All rinse water in a slide stainer collects at the lowest corner of a trough. A sump there must pass it into a drain pipe and hold a lift-out strainer.

Datum: the machine floor's upper face and the sump's vertical axis.

- Trough floor: 2 mm stainless sheet, upper face 38.4 mm up at the axis, falling 1.5° to the back and 0.6° to the left.
- Drain pipe: 28 mm outside, 22 mm bore, horizontal towards the back, centre 18 mm up.
- A bearer stands 31 mm in front of the axis; the trough's rear wall is 34 mm behind it.
- Strainer: a disc 39.5 mm across and 1 mm thick, lifted out from above.
- Flow 5 L/min without pressure; no water may stay behind in the sump.
- The water carries ethanol, xylene and stains.
- 200 a year.

There are only about 36 mm between trough and machine floor, and a 28 mm pipe has to leave sideways within them. A cup turned from 45 mm stainless 316 bar does this in one solid piece, with the outlet milled afterwards. The steel resists the solvents and welds to trough and pipe.

The body is 36 mm high. It ends 1.5 mm above the machine floor, with its top within the thickness of the trough's sheet, so no raised lip holds water back.

The pocket is 34 mm wide and 30 mm deep. A 40 mm recess, 2 mm deep, leaves a 3 mm ledge for the strainer.

The 22 mm outlet reaches 0.5 mm below the pocket's floor, so the sump runs empty. At 5 L/min a full outlet would run at 83,300 / 380 = 220 mm/s.

The pipe's socket is 28.3 mm wide. In a 45 mm body it is 6.5 mm deep in the middle and still 1.5 mm at the pipe's sides.

CAD program (CadQuery, mm):

```python
"""Sump. Z = 0 is its top, 37.5 mm above the machine floor's upper face; +Y points to the back.

DRAIN_Z and SUMP_TOP are heights above the bench, which lies 70 mm below that face.
"""

import cadquery as cq

DRAIN_Z = 88
DRAIN_D = 28
DRAIN_BORE = 22
DRAIN_START = 16
SUMP_TOP = 107.5
SUMP_D = 45
SUMP_H = 36
SUMP_BORE = 34
SUMP_DEPTH = 30
STRAINER_SEAT = 40
STRAINER_DROP = 2
PIPE_PLAY = 0.3  # of the holes that pipes and sump are welded into

SUMP_OUTLET = cq.Workplane("ZX", origin=(0, SUMP_D / 2, DRAIN_Z - SUMP_TOP))

sump = (
    cq.Workplane("XY")
    .circle(SUMP_D / 2)
    .extrude(-SUMP_H)
    .faces(">Z")
    .workplane()
    .cboreHole(SUMP_BORE, STRAINER_SEAT, STRAINER_DROP, SUMP_DEPTH)
    .copyWorkplane(SUMP_OUTLET)
    .cboreHole(DRAIN_BORE, DRAIN_D + PIPE_PLAY, SUMP_D / 2 - DRAIN_START, SUMP_D / 2 - 10)
)

result = sump
```
